A fabric fairing blends a deep wing root into a slim wing, and this piece forms its leading edge between two ribs. With x forward, y up and z outboard, its axis meets the inner rib's face at x 326, y -63, z 454 and the outer rib's face at x -9, y -1.5, z 707. The fabric's nose line lies 9 mm ahead of that axis. Halfway along, a 2 mm former has a notch open to the front, 11 mm high, whose rear wall is 10.5 mm behind the axis. Shrunk fabric pulls the piece backward with up to 0.1 N per mm. Both ends are bonded. Twelve are needed a year, six for each side of the aircraft.

Spruce is light, bonds well and can be trimmed by hand, so I saw the piece from 10 mm round rod. A round section gives the fabric a smooth edge whichever way it wraps.

The axis is 424 mm long and stands 53° from the spanwise direction. Both ends are therefore mitred parallel to the ribs, which turns the 10 mm circle into a glue face almost 17 mm long. Cut that way, the rod's front lies 0.7 mm behind the nose line.

It passes the former with about 1 mm behind it. When the fabric tightens, the rod settles on the notch and spans only 212 mm at a time: 0.1 x 212² / 8 = 562 N mm, or 6 MPa in a 10 mm rod. The mitres suit either side when the rod is turned round.

The part in FreeCAD (millimetres):

```python
"""Nose rod, drawn about the middle of its own axis: z runs along the rod toward the outer rib, and x points as far forward as that allows."""

import math
import FreeCAD as App
import Part
from FreeCAD import Vector

MODULE = 900  # span of a solar module, and of the centre section
FIN_OUT = 722  # centreline to a fin
PANEL_CORNERS = [(-440, 1.5, 0), (-335, 9, -700), (-135, 34, 350), (-85, 34, 200), (-40, 27, 150), (0, 10, 15), (0, -12, 11), (-50, -22, 150), (-260, -24, 700), (-350, -17, 250), (-440, -1.5, 0)]
BELLY_Y = -85
COVE_X = -674  # rear edge of the centre section
CENTRE_FRONT = [(-60, 55, 900), (95, 52, 900), (240, 32, 180), (335, -38, 38), (335, -80, 12), (290, BELLY_Y, 120), (-350, BELLY_Y, 1500), (COVE_X, -64, 0)]
FAIRING_CORNERS = [(COVE_X, -42, 0), (-420, 24, 900), *CENTRE_FRONT[:-1], (COVE_X, -45, 0)]  # its belly rises to a thin trailing edge
FAIRING_RIB_T = 4
NOSE_ROD_D = 10
FIN_LOAD_T = 4
BRACKET_W = 22

FAIRING_BAY = (MODULE / 2 + FAIRING_RIB_T, FIN_OUT - (BRACKET_W + FIN_LOAD_T) / 2 - FIN_LOAD_T / 2)


def nose(corners, z):
    """The middle of the foremost straight of a wing section with corners (x, y, radius), at z along the span."""
    points = [Vector(x, y, z) for x, y, _ in corners]

    def reach(k):
        turn = (points[k] - points[k - 1]).getAngle(points[k + 1] - points[k])
        return corners[k][2] * math.tan(turn / 2)

    k = max(range(1, len(points) - 2), key=lambda i: points[i].x + points[i + 1].x)
    way = (points[k + 1] - points[k]).normalize()
    return (points[k] + way * reach(k) + points[k + 1] - way * reach(k + 1)) * 0.5


# The frame of the rod, which runs from rib to rib: z along it, x forward.
start = nose(FAIRING_CORNERS, FAIRING_BAY[0])
end = nose(PANEL_CORNERS, FAIRING_BAY[1])
along = (end - start).normalize()
forward = (Vector(1, 0, 0) - along * along.x).normalize()
frame = App.Rotation(forward, along.cross(forward), along, "ZXY")

rod = Part.makeCylinder(NOSE_ROD_D / 2, MODULE, Vector(0, 0, -MODULE / 2))

# The ends are cut flush with the ribs.
width = FAIRING_BAY[1] - FAIRING_BAY[0]
bay = Part.makeBox(MODULE, MODULE, width, Vector(-MODULE / 2, -MODULE / 2, -width / 2))
bay = bay.transformed(App.Placement(Vector(0, 0, 0), frame.inverted()).toMatrix())

result = rod.common(bay)
Part.show(result)
```
